Design the upper hinge lug for the swinging tail of a dredging robot. The tail leads the umbilical away from the tracks.

From the vertical pin's axis, the hull's rear wall is 112.7 mm ahead at the height of the lug's underside, and leans forward 16° as it rises. The pin is 20 mm, with a 30 mm head that rests on top of the lug. A second lug sits below on the same pin, with 90 mm between the two undersides. The tail's knuckle turns 1 mm beneath this lug.

The tail's side plates have inner faces 38 mm either side of the axis and front edges 10 mm ahead of it. They should strike the lug after about 40° of swing each way. The strain rope puts up to 1,550 N on this lug, anywhere within that swing. It works under water. Quantity: 60 a year.

A flat plate on edge to the wall does everything here, so it is cut by laser from 10 mm S235 and welded on.

Its width sets the tail's stop. With flanks 22 mm from the axis, the side plates' corners meet them at acos(22/39.3) − atan(10/38) = 41°. The same 22 mm forms the round end, which leaves a full seat under the 30 mm pin head.

Strength follows easily. At full swing the sideways part of the rope's pull is about 1,020 N, and at the wall it bends the lug with 115 N m. Over 10 × 44²/6 = 3,227 mm³ that is 36 MPa.

The root is cut square. It touches the leaning wall at the underside and leaves about 3 mm at the top, which the weld fills. The 20.2 mm hole is drilled in line with the lower lug after welding, so distortion can't bind the pin.

The model, in FreeCAD:

```python
"""Upper lug."""

import FreeCAD as App
import Part
from FreeCAD import Vector

HULL_T = 5
DECK_Z = 558
STERN_X, STERN_TIP_Z = (387, 406, 352), 373
TAIL_X = 495
LUG_T, LUG_R, LUG_ZS = 10, 22, (382, 472)  # the tail's hinge
PIN_HOLE = 20.2


def on_stern(y, z):
    """The point on the outside of the stern plate at y and height z."""
    low = Vector(STERN_X[1], y, STERN_TIP_Z)
    high = Vector(STERN_X[2], y, DECK_Z)
    up = (high - low).normalize()
    normal = Vector(up.z, 0, -up.x)
    base = low + normal * HULL_T
    return base + up * ((z - base.z) / up.z)


z = LUG_ZS[1]

root = on_stern(0, z).x - TAIL_X
outline = Part.Wire([
    Part.makePolygon([Vector(0, LUG_R, 0), Vector(root, LUG_R, 0), Vector(root, -LUG_R, 0), Vector(0, -LUG_R, 0)]),
    Part.Arc(Vector(0, -LUG_R, 0), Vector(LUG_R, 0, 0), Vector(0, LUG_R, 0)).toShape(),
])
plate = Part.Face(outline).extrude(Vector(0, 0, LUG_T))
plate = plate.cut(Part.makeCylinder(PIN_HOLE / 2, LUG_T + 2, Vector(0, 0, -1)))

result = plate
Part.show(result)
```
